- Draws a drone's tail tube home into its boom, by hand and without tools.
- Datum: the coupling's face, z aft.
- Boom side: male thread M34 × 1.5, from z = 0 to -15.
- Tail side: a 30 mm tube with a flange, 31.8 mm across, from z = 0 to 4. The part slides on the tube behind the flange and stays captive.
- A screw head on the tube at z = 43.5, 5.7 mm across, stops it sliding away. The tail is free to move aft as the joint is undone.
- An O-ring, 30 × 1.5 mm, must drag on the tube, so that vibration can't undo the joint.
- Pull: about 500 N. A separate spigot carries bending.
- Outdoors, -15 to 40 °C, opened at every transport.
- 200 a year.

Three bores in a row do the work, so it is a turned part. In 7075-T6 the thread stands frequent use, and anodising protects it.

The M34 thread runs 19 mm, so it covers the boom's 15 mm. Behind it a 34.5 mm recess clears the flange, and then the bore closes to 30.3 mm. That shoulder pulls on the flange over a ring only 0.75 mm wide: 500 N / 73 mm² = 7 MPa, which is plenty.

A groove 32.4 mm across and 2 mm wide holds the O-ring. It leaves 1.2 mm for a 1.5 mm cord, a 20% squeeze, enough to drag without binding.

The body is 40 mm across, a good size for the hand, with 3 mm of wall outside the thread. To clamp with 500 N takes about 2.7 N m at a friction of 0.15, or 135 N round the rim, and wet or gloved fingers would slip on smooth anodised metal. So it has a straight knurl of 1 mm pitch from z = -17 to 11, rolled before the bores are turned. Its grooves are 0.4 mm deep, and leave 2.6 mm of wall outside the thread. Its tail tapers to 33 mm and ends at z = 24. That leaves over 16 mm before the screw head. The thread needs 19 mm to come free, so over the last turns the nut pushes on the head and eases the tail out of the boom.

CAD program (build123d, mm):

```python
"""Tail nut."""

from build123d import *

CUT = Mode.SUBTRACT
COUPLING_THREAD = 34
SPIGOT_FLANGE = 4
TAIL_TUBE_D = 30
RING_Z = 9
RING_GROOVE = (32.4, 2)
KNURL, KNURL_ZS = (20, 126), (-17, 11)  # radius and number of grooves, 1 mm apart; from z, to z


def turned(*profile):
    """A piece turned about z from (radius, z) corners."""
    with BuildPart() as part:
        with BuildSketch(Plane.XZ):
            Polygon(*profile, align=None)
        revolve(axis=Axis.Z)
    return part.part


def bored(outside, inside):
    """A turned ring from its outer profile, and its inner profile from the same end or the diameter of a plain bore."""
    if not isinstance(inside, list):
        inside = [(inside / 2, outside[0][1]), (inside / 2, outside[-1][1])]
    return turned(*outside, *inside[::-1])


THREAD_R = COUPLING_THREAD / 2
TAIL_NUT = ([(19, -19), (20, -18), (20, 12), (16.5, 24)],
            [(THREAD_R, -19), (THREAD_R, 0), (THREAD_R + 0.25, 0), (THREAD_R + 0.25, SPIGOT_FLANGE), (TAIL_TUBE_D / 2 + 0.15, SPIGOT_FLANGE), (TAIL_TUBE_D / 2 + 0.15, 24)])

with BuildPart() as part:
    add(bored(*TAIL_NUT))
    with BuildSketch(Plane.XY.offset(KNURL_ZS[0])):
        with PolarLocations(*KNURL):
            Rectangle(0.6, 0.6, rotation=45)  # a 90 degree groove, 0.4 deep
    extrude(amount=KNURL_ZS[1] - KNURL_ZS[0], mode=CUT)
    with Locations((0, 0, RING_Z)):
        Cylinder(RING_GROOVE[0] / 2, RING_GROOVE[1], mode=CUT)

result = part.part
```
